- Keeps a robot's battery from sliding fore and aft on the hatch plate that carries it. Battery, tray and hatch drop out through the belly together.
- Datum: centre of the battery's underside, x across the robot, y along it.
- Battery: 175 mm in x, 166 mm in y, 125 mm high, 8.1 kg.
- The flat hatch plate lies directly underneath and takes the weight.
- A hold-down strap crosses the battery in x. Its feet are 30 mm wide, reach x = ±108 mm, and are held by M5 screws at (±100.5, 0) that come up through the hatch.
- Everything must pass a hull opening of 220 × 176 mm.
- Worst load: 65 N along y, when the wheels lock.
- Dust and some damp.
- Two a year.

The battery needs a stop at each end and a firm hold on the strap's screws; the hatch already carries its weight.

I laser cut the tray from 1.9 mm 5052 sheet and bend up two 22 mm lips. They stand 170 mm apart inside, which leaves the 166 mm battery 2 mm at each end. Over the lips the tray measures 173.8 mm, so it passes the 176 mm opening.

A 65 N push at the top of a lip bends its root by 65 × 20 = 1300 N mm. Across 175 mm of sheet that is about 12 MPa, so thin sheet is enough.

Two tongues, 30 mm wide, reach out to x = ±108 mm under the strap's feet. Their 5.5 mm holes let the strap's own screws clamp the tray, so it needs no others. The middle has a 125 × 120 mm opening to save weight, since the hatch lies below. The finish is anodised.

The part in build123d (millimetres):

```python
"""Battery tray. z = 0 is the tray's underside, on the hatch; the battery's underside is at z = 1.9."""

from functools import cache
from build123d import *

THIN = 0.91
SHEET = 1.9
HEAVY = 3.04
BEND_R = {THIN: 1, SHEET: 2, HEAVY: 4}
CLEAR = {2.5: 2.9, 3: 3.4, 4: 4.5, 5: 5.5, 6: 6.6, 8: 9}


def grid(us, vs):
    return [(u, v) for u in us for v in vs]


def both(u):
    return (-u, u)


BATTERY_W = 175
BATTERY_L = 166
STRAP_BOLTS, STRAP_W, STRAP_FOOT = grid(both(100.5), [0]), 30, 108
CUT = Mode.SUBTRACT


def boss(d, low, high, points=((0, 0),), plane=Plane.XY, mode=Mode.ADD):
    with Locations(*[plane.location * Pos(u, v, (low + high) / 2) for u, v in points]):
        Cylinder(d / 2, high - low, mode=mode)


def drill(plane, points, d, depth):
    boss(d, -depth, 0, points, plane, CUT)


def window(u, v, width, height, r=2, mode=CUT):
    with Locations((u, v)):
        RectangleRounded(width, height, r, mode=mode)


def pad(plane, u, v, width, height, r, amount, mode=Mode.ADD):
    with BuildSketch(plane) as face:
        window(u, v, width, height, r, Mode.ADD)
    extrude(face.sketch, amount, dir=plane.z_dir, mode=mode)


def shape(points, plane=Plane.XY):
    """A polygon; a third number rounds that corner."""
    flat = [p[:2] for p in points]
    turning = sum(a[0] * b[1] - a[1] * b[0] for a, b in zip(flat, flat[1:] + flat[:1]))
    with BuildSketch(plane) as face:
        Polygon(*(flat if turning > 0 else flat[::-1]), align=None)
        for u, v, r in (p for p in points if len(p) > 2):
            fillet(face.vertices().sort_by_distance((u, v, 0))[0], r)
    return face.sketch


def bent(points, t, plane):
    """The section of a bent sheet, whose metal lies to the left of the points."""
    ways = [(Vector(b) - Vector(a)).normalized() for a, b in zip(points, points[1:])]
    near, far = [], []
    for point, a, b in zip(points, ways[:1] + ways, ways + ways[-1:]):
        across = Vector(point) + Vector(-a.Y - b.Y, a.X + b.X) * (t / (1 + a.dot(b)))
        turn = a.cross(b).Z
        radii = [(BEND_R[t] + t,), (BEND_R[t],)][::1 if turn > 0 else -1] if abs(turn) > 1e-6 else [(), ()]
        near.append((*point, *radii[0]))
        far.append((across.X, across.Y, *radii[1]))
    return shape(near + far[::-1], plane)


@cache
def make_battery_tray():
    half = BATTERY_L / 2 + 2 + SHEET
    with BuildPart() as tray:
        extrude(bent([(-half, 22), (-half, 0), (half, 0), (half, 22)], SHEET, Plane.YZ), BATTERY_W / 2, both=True)
        pad(Plane.XY, 0, 0, 2 * STRAP_FOOT, STRAP_W, 3, SHEET)
        pad(Plane.XY, 0, 0, 125, 120, 15, SHEET, CUT)
        drill(Plane.XY.offset(SHEET), STRAP_BOLTS, CLEAR[5], SHEET)
    return tray.part


result = make_battery_tray()
```
